Protect a spinning laser scanner on top of a home robot without blinding it.

- **Datum:** the scanner's axis; z from the floor, front at −y.
- **Scanner:** its head has a radius of 29 mm and a top at z = 91. Its beams leave between z = 79.5 and 88.5, all round. Its fixed base has a radius of 33 mm up to z = 63 and 32.8 mm up to 74.5.
- **Fixing points:** three scanner lugs with 3.2 mm holes, tops at z = 63, on a 41.5 mm radius: one straight back and one 60° to each side of the front. Above each is a shell boss ending at z = 65.
- **Shell:** its opening has a radius of 36 mm, with the deck's top at z = 77. The guard goes in from below.
- **Height:** the robot must pass under a 105 mm gap.
- **Load:** the robot drives its turret into a furniture edge with up to 26 N. It also ships by parcel.
- 100,000 a year.

Each post hides part of the room, so the guard has only three. It is moulded in PC-ABS, which is tougher than plain ABS in thin posts.

- **Cap:** its 2 mm roof starts at z = 92.6, 1.6 mm above the spinning head. The top is at 95.
- **Windows:** they run from 77 to 91.6, clear of the beams by 2.5 mm or more. Three mould slides form them, one from each side and one from the rear.
- **Posts:** the front one is 4 mm wide. The two rear ones are about 9 mm wide outside and under 5 mm inside, because their sides follow the slides. Together the posts hide about 36° of the circle.
- **Strength:** if each rear post takes 13 N over half its 14.6 mm height, that is 95 N mm. The load meets the post's section at a slant, so on 4.6 x 2.4 mm it gives about 20 MPa.
- **Lugs:** 2 mm thick, they fill the gap between scanner and shell, so one set of screws holds both.

CAD program (CadQuery, mm):

```python
"""Turret guard. About the lidar's axis: a cap on three posts over a skirt with three lugs."""

import math
import cadquery as cq

WALL = 2.0
CLEAR = 3.2
DECK = 77
HEIGHT = 95
CAP_R = 35.5
TURRET_BORE_R = 33.2
LIDAR_SCREW_R, LIDAR_SCREW_ANGLES, LIDAR_SEAT = 41.5, (-60, 60, 180), 65


def turret_windows():
    """The openings between the posts: one at a side and the one at the rear."""
    eaves = HEIGHT - 3.4
    y0, y1 = -CAP_R - 10, 14.5
    middle = (eaves + DECK) / 2
    side = (
        cq.Workplane("YZ", origin=(2, (y0 + y1) / 2, middle))
        .rect(y1 - y0, eaves - DECK)
        .extrude(70 - 2)
        .edges("|X")
        .fillet(2.5)
    )
    rear = (
        cq.Workplane("XZ", origin=(0, 70, middle))
        .rect(2 * 27.8, eaves - DECK)
        .extrude(70 - 18.5)
        .edges("|Y")
        .fillet(2.5)
    )
    return side, rear


def lug(z0, z1):
    """A lug towards +X with its screw hole, tapering from a radius of 6 to 3.8 round the screw."""
    root, root_r, tip_r = 0.8 * LIDAR_SCREW_R, 6, 3.8
    normal = math.acos((root_r - tip_r) / (LIDAR_SCREW_R - root))
    c, s = math.cos(normal), math.sin(normal)
    return (
        cq.Workplane("XY", origin=(0, 0, z0))
        .moveTo(root + root_r * c, -root_r * s)
        .lineTo(LIDAR_SCREW_R + tip_r * c, -tip_r * s)
        .threePointArc((LIDAR_SCREW_R + tip_r, 0), (LIDAR_SCREW_R + tip_r * c, tip_r * s))
        .lineTo(root + root_r * c, root_r * s)
        .close()
        .moveTo(LIDAR_SCREW_R, 0)
        .circle(CLEAR / 2)
        .extrude(z1 - z0)
    )


(side, rear), foot = turret_windows(), LIDAR_SEAT - WALL
part = (
    cq.Workplane("YZ")
    .polyline([
        (TURRET_BORE_R + 0.3, foot), (CAP_R + 0.4, foot), (CAP_R, HEIGHT - 0.5), (CAP_R - 0.5, HEIGHT),
        (32, HEIGHT), (30.5, HEIGHT - 0.4), (0, HEIGHT - 0.4),
        (0, HEIGHT - 2.4), (TURRET_BORE_R - 0.15, HEIGHT - 2.4),
    ])
    .close()
    .revolve(360, (0, 0, 0), (0, 1, 0))
    .cut(side)
    .cut(side.mirror("YZ"))
    .cut(rear)
)
for angle in LIDAR_SCREW_ANGLES:
    part = part.union(lug(foot, LIDAR_SEAT).rotate((0, 0, 0), (0, 0, 1), angle - 90))

result = part
```
